- Holds a 1.85 kg electrical box, 162 mm wide, on an outdoor masonry wall with 4.8 mm screws. The box must come off with one screwdriver, but not by bare hands.
- Measure forward from the plane of the box's two rear feet, up from a flat seat under the box, and sideways from its centreline.
- Feet: 12 mm across, 42 mm to each side, 48.7 mm up; they press on the bracket.
- Box's back: 13 mm forward.
- Two pockets, open below and outward: 200 to 214 mm up, 10.6 to 13 mm forward, inner walls 29.6 mm to each side.
- Seat: 32 mm wide, reaching 31 mm forward, with an M4 thread for a screw from below, 23 mm forward.
- Loads, not all at once: 80 N outward in each pocket; 82 N upward or 76 N outward at the M4 screw; 100 N inward, sideways or downward at the box's front, 48.7 mm up and 109 mm forward.
- -30 to +50 °C, rain. Yearly need: 20,000.

Two hooks carry the box, and one screw stops it from being lifted off them. Hooks, plate and foot are a single sheet, which a progressive die pierces, notches and bends at 20,000 a year. Zinc protects its faces from rain and, less well, the cut edges.

- **Hooks:** 20 mm wide, with inner edges 60 mm apart, they leave 0.4 mm beside each pocket's inner wall. They stand 17 mm above their shelf, so the 14 mm pockets clear the bend. With 100 N hung at the box's front, each hook bears 59 N downward, 12.8 mm from the plate's middle, and about 34 N outward, at most 24 mm above the foot of the gap between them: (59 x 12.8 + 34 x 24) / (20 x 2² / 6) = 118 MPa, which the sheet can bear.
- **Foot:** a 30 mm tongue turns forward under the seat, with a 4.5 mm hole for the M4 screw.
- **Thickness, 2 mm:** an 82 N lift at that screw acts 24 mm from the plate's middle. At the lower wall hole 24.5 mm of width remains, so stress is 82 x 24 / (24.5 x 2² / 6) = 120 MPa. A 1.5 mm sheet would see 214 MPa, about where this steel can yield. The sideways load is to be tested.
- **Plate:** 100 mm wide, to back both feet. Its three 5.5 mm wall holes lie behind the hung box, out of reach.
- **Bends:** the inside radius equals the thickness, and the gap between the hooks runs 3 mm past their bend, against tearing.

The model, in build123d:

```python
"""Wall bracket. x points sideways, y up and z forward; the origin is 134.2 mm above the seat and 75 mm forward of the feet's plane."""

from math import radians, tan
from build123d import *

DEPTH = 62
SHEET, BRACKET_W, BRACKET_FOOT, BRACKET_TOP, WALL_Z = 2, 100, -136.2, 62, -77
HOOK_W = 20
POCKET_TOP = 80
POCKET_PLAY = 0.2
HOOK_X, HOOK_Z = (BRACKET_W - HOOK_W) / 2, -DEPTH - POCKET_PLAY - SHEET / 2
TONGUE_W, TONGUE_L, TAB_END, LOCKING_Z, NOTCH, NOTCH_R = 30, 20, -45, -52, 6, 2
WALL_SCREWS = [(-38, 46), (38, 46), (0, -124)]
FLIP = Rot(180, 0, 0)
ON_BASE = (Align.CENTER, Align.CENTER, Align.MIN)
CUT = Mode.SUBTRACT


def level(z):
    return Plane.XY.offset(z)


def post(spots, d, root, tip, draft=0.0, mode=Mode.ADD):
    """Round posts along z, d across at the tip and wider toward the root."""
    h = abs(tip - root)
    with Locations(*spots), Locations(Pos(0, 0, root) * (FLIP if tip < root else Pos())):
        if draft:
            Cone(d / 2 + h * tan(radians(draft)), d / 2, h, align=ON_BASE, mode=mode)
        else:
            Cylinder(d / 2, h, align=ON_BASE, mode=mode)


def bore(spots, d, mouth, floor, draft=0.0):
    post(spots, d, mouth, floor, draft, CUT)


middle = WALL_Z + SHEET / 2
with BuildPart() as bracket:
    with BuildSketch(Plane.YZ):
        with BuildLine():
            FilletPolyline((BRACKET_FOOT + SHEET / 2, TAB_END), (BRACKET_FOOT + SHEET / 2, middle), (BRACKET_TOP, middle),
                           (BRACKET_TOP, HOOK_Z), (POCKET_TOP, HOOK_Z), radius=1.5 * SHEET)
        trace(line_width=SHEET)
    extrude(amount=BRACKET_W / 2, both=True)
    with BuildSketch(level(WALL_Z)):
        with Locations((0, BRACKET_TOP - NOTCH)):
            RectangleRounded(2 * HOOK_X - HOOK_W, 30, NOTCH_R, align=(Align.CENTER, Align.MIN))
        with Locations((-BRACKET_W / 2, BRACKET_FOOT), (BRACKET_W / 2, BRACKET_FOOT)):
            RectangleRounded(BRACKET_W - TONGUE_W, 2 * TONGUE_L, NOTCH_R)
    extrude(amount=-WALL_Z, mode=CUT)
    bore(WALL_SCREWS, 5.5, WALL_Z, WALL_Z + SHEET)
    bore([Pos(0, BRACKET_FOOT, LOCKING_Z) * Rot(-90, 0, 0)], 4.5, 0, SHEET)

result = bracket.part
```
